Two hand-turned hubs sit side by side on one axle between two steel cheeks, and each needs a ball plunger above it to hold its positions. Design what carries the plungers. Measure from the axle and from the left cheek's inner face. The cheeks are 76.5 mm apart. The hubs have a radius of 70 mm. The plungers are threaded M20 x 1.5, 30 mm long, and point straight down at the axle from 16.5 and 54.5 mm. Each ball pushes back with up to 166 N. A vertical mounting plate has its rear face 33 mm in front of the axle; at the plungers' height the cheeks begin 2 mm behind that face. The right hub carries a crank between the cheeks, which at the end of its swing comes to 18 mm behind the axle at a height of 71 mm, and leans further back above that. The cheeks are welded up first and then reamed in line, so the part should also keep them at their distance. 400 a year, indoors.

One flat bar across the cheeks can be both spacer and plunger carrier. It is S235 plate, 10 mm thick, laser-cut to 76.5 x 49 mm, tapped, and plated after it is welded between the cheeks.

Thickness comes from the thread: 10 mm holds 6.7 turns of M20 x 1.5, ample for 166 N, and lets the plunger be screwed up or down to set its ball. The underside lies 71 mm above the axle, 1 mm clear of the hubs.

The two threads are 38 mm apart, which leaves 18 mm of steel between them. The left one keeps 6.5 mm to its cheek. From the axle the plate reaches 33 mm forward to the mounting plate and 16 mm back, 2 mm short of the crank, so each cheek gets a 47 mm joint that holds it square for reaming.

The part in FreeCAD (millimetres):

```python
"""Detent bridge. Spaces the cheeks and carries a ball plunger over each hub; origin over the axle, on the left cheek."""

import FreeCAD as App
import Part
from FreeCAD import Vector

SHEET = 2
PROUD = 22
CHASSIS_THICK = 5
CHASSIS_Y = SHEET - PROUD
CHASSIS_BACK = CHASSIS_Y + CHASSIS_THICK
HUB_AXIS = (18, 1242)
HUB_X = (38, 76)
DETENT_D = 20
BRIDGE_Z, BRIDGE_REAR, DETENT_TRACK = (71, 81), 16, 16  # from the axle, and from a hub's left face
CHEEK_X, CHEEK_THICK = (32.5, 114), 5
DETENT_X = [x + DETENT_TRACK for x in HUB_X]

left = CHEEK_X[0] + CHEEK_THICK
front = CHASSIS_BACK - HUB_AXIS[0]
height = BRIDGE_Z[1] - BRIDGE_Z[0]

part = Part.makeBox(CHEEK_X[1] - left, BRIDGE_REAR - front, height, Vector(0, front, 0))
for x in DETENT_X:
    part = part.cut(Part.makeCylinder(DETENT_D / 2, height + 2, Vector(x - left, 0, -1)))

result = part
Part.show(result)
```
